- One of two upright rods that guide a sprung drive wheel under a service robot.
- Datum: the rod's lower end, which stands on a steel foot 3 mm thick with a 6.6 mm hole.
- It slides in a linear ball bush of 10 mm bore and 55 mm length, whose lower end is 73 mm up at rest.
- Travel from rest: 3 mm up, 9 mm down. At the lower limit a washer of 18 mm on the rod's top must land on the bush.
- A coil spring of 12.2 mm inside diameter surrounds it below the bush.
- Worst load, at the upper limit: 100 N sideways at the floor, 93 mm below the bush, and 2.3 N m more from the foot.
- Dry indoor air; 600 a year.

The balls of the bush run directly on this rod, so it has to be hard and ground. Shafting of 10 mm is sold ready to h6, and only needs cutting to length, small chamfers and threads in its soft core.

Length follows from the travel: 73 mm to the bush, 55 mm through it and 9 mm of droop make 137 mm. The washer on the top end then lands exactly at the lower limit, and no other stop is needed.

Both ends have an M6 thread 16 mm deep, for the foot's screw and the washer's. The threads lie outside the most strained place, where the rod enters the bush. There the section is solid: 100 N at 93 mm and the foot's 2.3 N m make 11.6 N m, which gives 118 MPa.

The spring clears the rod by 1.1 mm all round.

The part in build123d (millimetres):

```python
"""Guide rod."""

from build123d import *

SHEET = 3
BASE_Z = 102
DROOP = 9
CARRIAGE_Z = 20
GUIDE_D = 10
BUSH_L = 55
BUSH_FLANGE = (40, 25, 6)
BUSH_Z = BASE_Z - BUSH_FLANGE[2]
ROD_Z = CARRIAGE_Z + SHEET
ROD_L = BUSH_Z + BUSH_L + DROOP - ROD_Z
UP = (Align.CENTER, Align.CENTER, Align.MIN)
TAP_DEPTH = {6: 16, 8: 20}
d = GUIDE_D
length = ROD_L
thread = 6

core = {6: 5, 8: 6.8}[thread] / 2
with BuildPart() as bar:
    Cylinder(d / 2, length, align=UP)
    chamfer(bar.edges().filter_by(GeomType.CIRCLE), 0.5)
    with Locations(Pos(), Pos(0, 0, length) * Rot(180, 0, 0)):
        Cylinder(thread / 2, TAP_DEPTH[thread], align=UP, mode=Mode.SUBTRACT)
        Cylinder(core, TAP_DEPTH[thread] + 4, align=UP, mode=Mode.SUBTRACT)

result = bar.part
```
